Two setting dials on a circuit breaker must be readable in service but closed to tampering. Measure from the middle of the lower edge of their recess, and forward from its floor.
- The recess is 132 mm wide, 45 mm high and 1.5 mm deep; the dials end just below its floor.
- Slots through the floor, x 63.1 to 65.5 on each side, 13 mm long, centred at height 34.5. Behind each slot's outer edge is a ledge with its underside 8 mm behind the floor. There is 13 mm of free depth.
- Two pockets, x 44.5 to 49 and 53 to 60.5, heights 36 to 41, are joined by a tunnel for a seal wire. The wire must lock the part shut.
- Comes off by fingernail, without tools, and goes back on.
- The switchboard door is 3 mm ahead of the floor.
- Indoors, 40 °C air; self-extinguishing.
- Yearly need: 60,000.

Clear polycarbonate suits a part that is looked through and also has to flex. It is injection moulded as a 1.5 mm plate that fills the recess flush, with 0.2 mm of play at the sides and 1 mm at the top.

One hook on each side goes through the slots. Its arm is 1.3 mm thick at the root and about 8.7 mm long to the barb, which must spring in 0.7 mm. The strain is 1.5 × 1.3 × 0.7 / 8.7² = 1.8 %, low enough for repeated use. The barbs hold by a 45° face, so a pull at the edge cams them out. They are undercut, which costs the mould two slides.

Two openings lie over the pockets, with a 5 mm strip left between them. The seal wire runs through the tunnel and back over this strip, so the window cannot lift there. With this wire alone, the left edge, 116 mm away, would be held only by its hook, which a pull cams out; 1 N would then bend the 1.5 mm plate up by some 18 mm there, and the dials could be reached with the seal whole. So the window has the same strip and two openings mirrored at the left, for a second wire. The designer of the front cover, which has the recess, is asked for the pockets and tunnel to match: x -49 to -44.5 and -60.5 to -53, heights 36 to 41, as deep as those at the right. With both wires on, 1 N midway between the strips, which are 100 mm apart, bows the plate by some 0.7 mm. A blade forced under the plate can still bow it further.

The lower edge, 38 mm below the wires, is not tied down yet. If it is prised up until the hooks cam out, the plate tips about its top edge, only 5.5 mm above the wires, and each millimetre of slack in them lets the lower edge rise by 43.8 / 5.5 = 8 mm. The dials could then be reached with both seals whole. Before it is made, the window needs two tongues at its lower edge that go behind the recess's floor. The recess needs slots for them, and longer hook slots so that the window can tip in. The model below has no tongues yet.

Each strip overhangs its larger pocket by 2 mm, and there a nail gets under it. A 1 mm rib on the strip still clears the door by 0.5 mm. The wire has to cross this rib, though, and common sealing wire is about 0.8 mm thick, so on top of the rib it would touch the door. The rib therefore has a 2 mm gap at its middle, where the wire lies on the strip with 1.5 mm of room.

CAD program (build123d, mm):

```python
"""Window. The recess's lower edge is at y = 24 and its floor at z = 102."""

from build123d import *

DEPTH = 103.5
SIDES = (-1, 1)
DRAFT = 0.6
PLAY = 0.2
WINDOW = (24, 68)
WINDOW_HALF = 66
WINDOW_T = 1.5
WINDOW_HOOK = 58.5
CATCH_X = 65.5
CATCH_DEPTH = 94
HOOK_END = 91
BARB_HALF = 6
SEAL_EYE = (44.5, 49)
NAIL_RECESS = (53, 60.5)
SEAL_SPAN = (60, 65)
ADD = Mode.ADD
CUT = Mode.SUBTRACT


def outline(corners, holes=()):
    """A polygon, in which a third number rounds that corner, with holes (x, y, diameter)."""
    points = [c[:2] for c in corners]
    if sum(a[0] * b[1] - a[1] * b[0] for a, b in zip(points, points[1:] + points[:1])) < 0:
        points.reverse()
    with BuildSketch() as shape:
        Polygon(*points, align=None)
        for x, y, radius in (c for c in corners if len(c) == 3):
            fillet(shape.vertices().sort_by_distance((x, y, 0))[0], radius)
        for x, y, diameter in holes:
            with Locations((x, y)):
                Circle(diameter / 2, mode=CUT)
    return shape.sketch


def oblong(xs, ys, *radius):
    return [(xs[i], ys[j], *radius) for i, j in ((0, 0), (1, 0), (1, 1), (0, 1))]


def about(middle, half):
    return middle - half, middle + half


def drafted(shape, start, end, draft=DRAFT):
    """A sketch, extruded so that it narrows from one depth to the other."""
    with BuildPart() as piece:
        extrude(shape, abs(end - start), taper=draft)
    return Pos(Z=start) * (piece.part if end > start else piece.part.mirror(Plane.XY))


def block(xs, ys, start, end, mode=ADD, draft=DRAFT):
    add(drafted(outline(oblong(xs, ys)), start, end, draft), mode=mode)


def snap_hooks(height, root):
    """The barbs hold by a 45 degree face, so that they can be prised out again."""
    for s in SIDES:
        block((s * (CATCH_X - 1.4), s * (CATCH_X - 0.1)), about(height, BARB_HALF + PLAY), root, HOOK_END)
        barb = [(s * (CATCH_X - 0.5), CATCH_DEPTH + 0.5), (s * (CATCH_X + 0.7), CATCH_DEPTH - 0.7),
                (s * (CATCH_X + 0.7), CATCH_DEPTH - 1), (s * (CATCH_X - 0.5), HOOK_END)]
        extrude(Plane.XZ.offset(-height) * outline(barb), BARB_HALF, both=True)


face, span = DEPTH - WINDOW_T, (SEAL_SPAN[0] - 0.5, SEAL_SPAN[1] + 0.5)
with BuildPart() as window:
    block(about(0, WINDOW_HALF - PLAY), (WINDOW[0] + PLAY, WINDOW[1]), face, DEPTH, draft=0)
    block(about(0, WINDOW_HALF - PLAY), (WINDOW[0] + PLAY, WINDOW[0] + 2), DEPTH, DEPTH + 0.8, draft=25)
    snap_hooks(WINDOW_HOOK, face)
    low, high = about(sum(SEAL_SPAN) / 2, 1)  # the gap in each rib, for the seal wire
    for s in SIDES:  # a seal wire ties down each end
        for xs in ((SEAL_EYE[0] - 1, SEAL_EYE[1] + 1), (NAIL_RECESS[0] + 2, NAIL_RECESS[1] + 0.5)):  # a nail gets under its edge
            block([s * x for x in xs], span, DEPTH, face, CUT, 0)
        for ys in ((span[0], low), (high, span[1])):
            block((s * 50.5, s * 52.3), ys, DEPTH, DEPTH + 1, draft=10)

result = window.part
```
